A panel in the tail of an outdoor robot carries its sockets and switches. Datum: panel centre, seen from outside, x right, y up.

- Visible area: 224 x 64 mm round (0, -2), framed by a 3 mm foam strip on the front.
- Bracket behind: M3 threads at (±58, -24) and (±58, 35).
- Breaker on its own rail, nose 36 x 45 mm at (90, 4).
- Three data sockets: mouth 15 x 7 mm, M3 screws 30 mm apart.
- Mains inlet: cut-out 27.5 x 31 mm; M3 screws 40 mm apart, 5.5 mm above its centre; flange 50 x 33 mm, from 11 mm above the screws to 22 mm below them.
- Snap-in meter: body 56 x 25 mm, flange 61 x 29 mm.
- Rocker: 13 x 9 mm, M2 screws 20 mm apart. Push button: 12 mm.
- Mains is present, so the panel needs an earth connection.
- Plugs push and pull by hand. Rain may reach the front. 100 a year.

The panel is flat and full of holes, so I laser-cut it from 2 mm 5052 sheet and powder-coat it. Metal can be earthed, and a change of fitting costs only a new cutting file.

It measures 240 x 78 mm, which backs the whole foam strip and takes in the upper bracket screws. The breaker fixes the right end. The three data sockets stand in a column at the left end, x = -92. Inlet, rocker, meter and button share the middle: the tall inlet hangs low, with the meter above and to its right. Their cut-outs come within 3.4 mm of each other and their flanges within 0.5 mm, the tightest place between two fittings.

Rectangular cut-outs are 0.3 mm larger than the bodies. Against rain, inlet and meter sit on 1 mm gaskets, data sockets and rocker on liquid gasket, and a foam collar behind the panel closes the gap round the breaker; the button brings its own seal. The mouths of the data sockets stay open, sheltered only by the panel's recess, so each needs a push-in rubber cap while no plug is in it. At (-60, 0) a 4 mm hole takes a pressed-in M4 earth stud. Its thread and the land round it are masked from the powder, or the earth lead would sit on paint.

The part in FreeCAD (millimetres):

```python
"""Rear panel, seen from outside with y up. Its centre, the brief's datum, is at (0, 222) here, and its front face at z = -20.7."""

import FreeCAD as App
import Part
from FreeCAD import Vector

TUB_WALL = 2.7
TAIL_SPACER = 20
PANEL, PANEL_H, PANEL_SHEET, PANEL_SCREW = (240, 78), 222, 2, (58, 198, 257)
BRACKET_OUT = -TUB_WALL - TAIL_SPACER
PANEL_OUT = BRACKET_OUT + PANEL_SHEET
PANEL_EARTH = (-60, 222)  # the panel's earth stud
PORTS, PORT_SCREW = ((-92, 206.5), (-92, 225), (-92, 241)), 15
RESET, INLET, METER, ROCKER, BREAKER = (-36, 238), (-20, 211), (18, 237), (20, 210), (90, 226)
INLET_SCREW, ROCKER_SCREW = 20, 10  # IEC 60320 C14 mains inlet with a fuse drawer
CLEAR = {2: 2.4, 2.5: 2.9, 3: 3.4, 4: 4.5, 5: 5.5, 6: 6.6, 8: 9}
SIDES = (1, -1)

PANEL_SEATS = [(s * PANEL_SCREW[0], h) for s in SIDES for h in PANEL_SCREW[1:]]
PORT_SEATS = [(u + s * PORT_SCREW, h) for u, h in PORTS for s in SIDES]
INLET_SEATS = [(INLET[0] + s * INLET_SCREW, INLET[1]) for s in SIDES]
ROCKER_SEATS = [(ROCKER[0] + s * ROCKER_SCREW, ROCKER[1]) for s in SIDES]


def cleared(places, thread):
    return [rod(CLEAR[thread], BRACKET_OUT - 0.5, PANEL_OUT + 0.5, at) for at in places]


def rod(d, z0, z1, at=(0, 0)):
    return Part.makeCylinder(d / 2, z1 - z0, Vector(*at, z0))


def slab(wide, long, z0, z1, corner, at=(0, 0)):
    box = Part.makeBox(wide, long, z1 - z0, Vector(at[0] - wide / 2, at[1] - long / 2, z0))
    upright = [e for e in box.Edges if e.BoundBox.ZLength > (z1 - z0) / 2]
    return box.makeFillet(corner, upright)


PORT_MOUTH, INLET_BODY, METER_BODY, ROCKER_BODY, BREAKER_NOSE, RESET_D = (15, 7), (27.2, 30.7), (56, 25), (13, 9), (36, 45), 12
INLET_DROP = 5.5  # the fuse drawer hangs under the socket, in the standard cut-out of 27.5 x 31


def make_rear_panel():
    panel = slab(*PANEL, BRACKET_OUT, PANEL_OUT, 3, (0, PANEL_H))
    openings = []
    for spot, size in [*[(port, PORT_MOUTH) for port in PORTS], ((INLET[0], INLET[1] - INLET_DROP), INLET_BODY), (METER, METER_BODY),
                       (ROCKER, ROCKER_BODY), (BREAKER, BREAKER_NOSE)]:
        openings.append(slab(size[0] + 0.3, size[1] + 0.3, BRACKET_OUT - 0.5, PANEL_OUT + 0.5, 0.5, spot))
    openings.append(rod(RESET_D + 0.2, BRACKET_OUT - 0.5, PANEL_OUT + 0.5, RESET))
    openings.append(rod(4, BRACKET_OUT - 0.5, PANEL_OUT + 0.5, PANEL_EARTH))  # for the flush clinch stud
    openings += cleared(PANEL_SEATS + PORT_SEATS + INLET_SEATS, 3)
    openings += cleared(ROCKER_SEATS, 2)
    return panel.cut(openings)


result = make_rear_panel()
Part.show(result)
```
